- Closes the back of a small strain wave reducer in a robot wrist and supports its input shaft beside a belt pulley.
- Datum: the reducer's back face, and its axis.
- Reducer: 74 across, mouth 44, eight M3 screw holes on a 66 circle, the first half a pitch off the x axis. An O-ring of 48 bore lies in its face.
- Ball bearing on the shaft: 12 × 21 × 5, sealed on both sides, from 2 inside the datum to 3 outside it.
- A pulley 42 across turns from 4.5 outside the datum.
- Belt pull 60 N, centred 12.5 outside the datum. The shaft's other bearing is centred 14.5 inside it.
- Up to 4,750 rpm; grease inside, dry belt outside.
- 400 pieces a year.

The belt overhangs the bearing, so the load here is larger than its pull: 60 × 27 / 15 = 108 N. That is small for aluminium. What counts is that the bearing runs true to the reducer, or the thin gearing is loaded unevenly.

I turn the cap from 6061 and cut the 21 mm bearing seat and the 43.98 spigot in one chucking, so that they share an axis. The spigot enters the 44 mouth by 2. The body is 74 across and only 4 thick, which leaves 0.5 under the pulley.

The bearing sits flush with the spigot's end, and a lip 1 mm thick with an 18 opening holds it from outside. The flat face presses on the O-ring and the bearing's own seals shut the way along the shaft, which together keep the grease in. Eight M3 clearance holes are drilled in a jig.

The model, in build123d:

```python
"""J5 bearing cap. Shuts the back of the J5 reducer, and takes the belt's pull off its wave generator."""

import math
from collections import namedtuple
from build123d import *

LEAD_IN = 0.5
PILOT_FIT = 0.02  # of the pilots and spigots that centre a wave generator
CLEARANCE = {2: 2.4, 3: 3.4, 4: 4.5, 5: 5.5, 6: 6.6}
COUNTERBORE = {3: 6.2, 4: 8, 5: 10, 6: 11}
Wave = namedtuple("Wave", "length output plate nose_d nose flange top seat body cup rim mouth hub output_circle case_circle rear_circle")
WAVE_17 = Wave(22, 48, 10, 58, 4, 74, 15, 22, 74, 43, 19.5, 44, 14, (8, 26, 4), (8, 66, 3), None)
WAVE_14 = Wave(38, 44, 10, 58, 2, 73, 27.5, 35, 56, 36, 33.5, 32, 14, (8, 37, 3), (8, 65, 3), (4, 47, 3))
RECESS = 2
J5_OUTER_BEARING = (12, 21, 5)
BEARING_CAP = 4


def polar(r, angle):
    return r * math.cos(math.radians(angle)), r * math.sin(math.radians(angle))


def ring(circle, half=False):
    """The places on a screw circle, the first on +x or half a pitch past it."""
    count, d = circle[:2]
    return [polar(d / 2, 360 * (k + half / 2) / count) for k in range(count)]


def facing(way, at=0, centre=(0, 0, 0)):
    """The plane that looks along way, at that coordinate."""
    origin, axis = list(centre), "XYZ".index(way[1])
    origin[axis] = at
    normal = [int(way[0] + "1") * (k == axis) for k in range(3)]
    return Plane(origin, (0, normal[0], 0) if axis == 0 else (1, 0, 0), normal)


def corners(points):
    """A closed path as (point, middle of the arc that leads to it or None). A third number rounds a corner, or chamfers it if negative."""
    path = []
    for before, here, after in zip(points[-1:] + points[:-1], points, points[1:] + points[:1]):
        p, size = Vector(here[:2]), here[2] if len(here) > 2 else 0
        a, b = ((Vector(q[:2]) - p).normalized() for q in (before, after))
        half = math.radians(a.get_angle(b)) / 2
        if size > 0:
            path += [(p + a * size / math.tan(half), None), (p + b * size / math.tan(half), p + (a + b).normalized() * (size / math.sin(half) - size))]
        else:
            path += [(p - a * size, None), (p - b * size, None)] if size else [(p, None)]
    return path


def outline(points):
    path = corners(list(points))
    edges = [Edge.make_three_point_arc(a, via, b) if via else Edge.make_line(a, b) for (a, _), (b, via) in zip(path[-1:] + path[:-1], path) if (a - b).length > 1e-6]
    face = Face(Wire(edges))
    return face if face.normal_at().Z > 0 else -face


def turn(profile, at=Plane.XY, mode=Mode.ADD):
    """Revolves a profile of (radius, height) about the plane's normal."""
    return revolve(at.location * Rot(90, 0, 0) * outline(profile), Axis(at.origin, at.z_dir), mode=mode)


Holes = namedtuple("Holes", "face spots d depth thread tap sink ream", defaults=(0, 0, None, False))


def cleared(face, spots, m, depth, sunk=0):
    return Holes(face, spots, CLEARANCE[m], depth, sink=(COUNTERBORE[m], sunk) if sunk else None)


def drill(*patterns):
    for holes in patterns:
        for d, depth in ((holes.d, holes.depth), (holes.thread, holes.tap), holes.sink or (0, 0)):
            if d:
                with Locations(*[holes.face.location * Location(p) for p in holes.spots]):
                    Cylinder(d / 2, depth, align=(Align.CENTER, Align.CENTER, Align.MAX), mode=Mode.SUBTRACT)


def turned(profile, *patterns):
    with BuildPart() as piece:
        turn(profile)
        drill(*patterns)
    return piece.part


def case_spots(wave):
    return ring(wave.case_circle, wave in (WAVE_17, WAVE_14))


CAP_SEAT = J5_OUTER_BEARING[2] - RECESS
BEARING_CAP_PROFILE = [(J5_OUTER_BEARING[1] / 2, -RECESS, -0.3), ((WAVE_17.mouth - PILOT_FIT) / 2, -RECESS, -0.3), ((WAVE_17.mouth - PILOT_FIT) / 2, 0), (WAVE_17.flange / 2, 0, -LEAD_IN),
                       (WAVE_17.flange / 2, BEARING_CAP, -LEAD_IN), (J5_OUTER_BEARING[1] / 2 - 1.5, BEARING_CAP), (J5_OUTER_BEARING[1] / 2 - 1.5, CAP_SEAT), (J5_OUTER_BEARING[1] / 2, CAP_SEAT)]
BEARING_CAP_HOLES = cleared(facing("+Z", BEARING_CAP), case_spots(WAVE_17), 3, BEARING_CAP)

result = turned(BEARING_CAP_PROFILE, BEARING_CAP_HOLES)
```
